A robot's wheel and the small sun gear that drives it both turn on this fixed axle, and two are needed a year. From the blind end of a 4.1 mm hole in a plastic cover, the cover holds the first 5.1 mm, the sun gear (4 mm bore, up to about 1,000 rpm) lies at 5.4 to 29.9, a steel plate with a reamed 4 mm hole lies at 30.1 to 32.1, the wheel's 4 mm bronze bush at 32.4 to 40.4, and a steel leg with a 3.15 mm hole at 42.4 to 44.4, beyond which a wall stands at 45. The tyre's middle is at 32.4 and brings 26 N, or 80 N over a bump; the axle must stay in place once the leg is screwed on.

Four bores of about 4 mm in a row ask for one straight running face, so I make it 3.96 mm throughout. It is ground, because a gear and a bush both run on it. Stainless 303 turns cleanly and won't rust in a greased hub near the floor.

The outer end steps down to 3 mm for the leg's hole. With the shoulder at 42.3 mm, the axle is trapped between leg and blind hole with 0.1 mm of play and needs no clip. The whole length is 44.7 mm, which passes through the leg and stays short of the wall.

Taken as a beam between cover and leg, an 80 N bump gives 80 × 29.9 × 11/40.9 = 640 N mm. On 3.96 mm that is about 105 MPa, which the steel takes easily. Both ends are chamfered 0.4 mm to find their holes.

CAD program (build123d, mm):

```python
"""Wheel axle."""

from build123d import *

PIN_CHAMFER = 0.4
LEG_X = 139
AXLE_D, AXLE_PLAY, AXLE_X, AXLE_END = 4, 0.04, 96.6, (3, 2.4)
LOW = (Align.CENTER, Align.CENTER, Align.MIN)
AXLE_L = LEG_X - 0.1 - AXLE_X + AXLE_END[1]

with BuildPart() as axle:
    Cylinder((AXLE_D - AXLE_PLAY) / 2, AXLE_L - AXLE_END[1], align=LOW)
    Cylinder(AXLE_END[0] / 2, AXLE_L, align=LOW)
    ends = axle.edges().filter_by(GeomType.CIRCLE).sort_by(Axis.Z)
    chamfer([ends[0], ends[-1]], PIN_CHAMFER)

result = axle.part
```
